Job: close the bottom of a boat's hollow wing and tie its two skins to the tube inside. Origin on the tube's axis at the wing's bottom edge, x forwards.

The tube is 42 mm across. The skins are ASA, and their inner faces run from x = -195.3 to 248.3. They are 52.6 mm apart at the widest, with an end radius of 6.3 mm in front and 3.3 mm behind. One arc on each side touches both ends. An 8 mm bolt crosses the wing 13 mm up, so stay below 8 mm.

The storm's share here is about 150 N sideways from skins to tube. Expect spray, sun and warm days. 100 a year.

The load is light: 150 N over a 42 mm tube and 6 mm of plate is 0.6 MPa. What counts is a good bond all round and a plate that moves with the skins.

ASA does both. It is the skins' own plastic, so it grows with them on a warm deck and takes the same adhesive. A 6 mm sheet gives the glue an edge to hold and stays under the bolt.

The outline follows the skins' inner faces with 0.1 mm left for glue at the bottom edge. The skins lean out in front and behind, so at the plate's upper face the gap grows to 0.6 mm at these two ends, and the glue must be thick enough to fill it. The hole is 42.3 mm, which slides over the tube and leaves a thin glue line. Nothing else is cut out, since this rib also closes the wing's bottom against spray.

A CNC router cuts the arcs and the hole in one clamping, with a stock cutter and no tool to pay for. A laser is out: it melts and soots the edge that must take the glue, and burning ASA gives off hydrogen cyanide.

CAD program (FreeCAD, mm):

```python
"""Root rib."""

import math
import FreeCAD as App
import Part
from FreeCAD import Vector

BOND = 0.1  # glue line
SKIN_T = 1.7
NOSE_R = 8
TAIL_R = 5
RIB_T = 6
WING = [(0, -197, 250, 56), (180, -210, 257, 55), (385, -218, 247, 50), (620, -165, 160, 34)]  # z, trailing edge, leading edge, thickness
KNUCKLE = WING[2][0]
SPAR_D = 42


def wing_row(z):
    """Trailing edge, leading edge and thickness: curved up to the knuckle, straight from there to the tip."""
    rows = WING[:3] if z <= KNUCKLE else WING[2:]
    weights = [math.prod((z - other[0]) / (row[0] - other[0]) for other in rows if other is not row) for row in rows]
    return [sum(w * row[k] for w, row in zip(weights, rows)) for k in (1, 2, 3)]


def wing_section(z, inset):
    """Four arcs around the wing's section at z, by inset inside the skin, drawn on the XY plane."""
    aft, fore, full = wing_row(z)
    half, tail, nose = full / 2, aft + TAIL_R, fore - NOSE_R
    low, high = 200, 1e5
    for _ in range(50):  # the radius of the arc that touches tail and nose
        radius = (low + high) / 2
        reach = [math.sqrt((radius - r) ** 2 - (radius - half) ** 2) for r in (TAIL_R, NOSE_R)]
        low, high = (radius, high) if sum(reach) < nose - tail else (low, radius)
    centre = Vector(tail + reach[0], half - radius, 0)
    a, b = (centre + (Vector(x, 0, 0) - centre).normalize() * (radius - inset) for x in (tail, nose))
    a2, b2 = (Vector(p.x, -p.y, 0) for p in (a, b))
    arcs = [Part.Arc(a, Vector(aft + inset, 0, 0), a2),
            Part.Arc(a2, Vector(centre.x, inset - half, 0), b2),
            Part.Arc(b2, Vector(fore - inset, 0, 0), b),
            Part.Arc(b, Vector(centre.x, half - inset, 0), a)]
    return Part.Wire([arc.toShape() for arc in arcs])


z = 0
spar = True
lightened = False

plate = Part.Face(wing_section(z, SKIN_T + BOND)).extrude(Vector(0, 0, RIB_T))
if spar:
    plate = plate.cut(Part.makeCylinder(SPAR_D / 2 + 0.15, RIB_T))
if lightened:
    for x in (-75, 85):
        slot = Part.makeBox(90 - 16, 16, RIB_T, Vector(x - (90 - 16) / 2, -16 / 2, 0))
        ends = [Part.makeCylinder(16 / 2, RIB_T, Vector(x + side * (90 - 16) / 2, 0, 0)) for side in (-1, 1)]
        plate = plate.cut(slot.multiFuse(ends).removeSplitter())

result = plate
Part.show(result)
```
